This piece closes the rear of a welded steel deck and carries the bracket that ties a robot station to the floor.

Take the middle of the deck's rear as datum. Two 75 × 75 × 4 mm square tubes end here, centred 330.5 mm to each side, with outer faces 736 mm apart. Their open ends must be shut. A 5 mm deck plate lies on the tubes and covers your top edge. Below there is free space.

The floor bracket is 8 mm thick and lies flat on your outer face. It slides up and down on two upright slots, 12.5 mm wide, at ±150 mm, and is clamped at the tubes' mid-height with M12 and a 2.5 mm washer. Clamping is from outside only. When the arm stops, each clamp point is pulled outward or pushed inward with up to 2.2 kN.

Indoor use, hands nearby. 300 a year.

The plate has to shut two tubes and give two strong M12 points that need no nut behind them. A flat strip of S235, 736 × 75 mm, does both and welds to the tubes without a change of material. It is laser cut.

Thickness comes from the thread and from bending. At 12 mm the M12 thread is one diameter long. The two opposite pulls make 2.2 kN × 0.3 m = 660 N·m, which the tubes' inner faces, 586 mm apart, answer with 1.13 kN each. At a clamp point, 143 mm from the tube, that is 161 N·m on a section of (75 − 12) × 12²/6 = 1,512 mm³, or about 106 MPa.

The M12 holes are tapped right through at ±150 mm on the centre line. An M12 × 25 screw passes 10.5 mm of washer and bracket and fills the whole thread. The edges of both faces are broken by 0.3 mm for hands, and the corners have a 2 mm radius.

The model, in CadQuery:

```python
"""Rear plate, drawn lying flat. The origin is the middle of the face that shuts the tubes, at their mid-height; x points down, y across the deck and z out to the rear."""

import cadquery as cq

EDGE_BREAK = 0.3
DECK_W = 736
RAIL = 75
REAR_T = 12
BRACKET_SCREWS = 300


result = (
    cq.Workplane("XY")
    .box(RAIL, DECK_W, REAR_T, centered=(True, True, False))
    .edges("|Z")
    .fillet(2)
    .faces("<Z or >Z")
    .edges()
    .chamfer(EDGE_BREAK)
    .faces(">Z")
    .workplane(origin=(0, 0, REAR_T))
    .pushPoints([(0, -BRACKET_SCREWS / 2), (0, BRACKET_SCREWS / 2)])
    .hole(12)
)
```
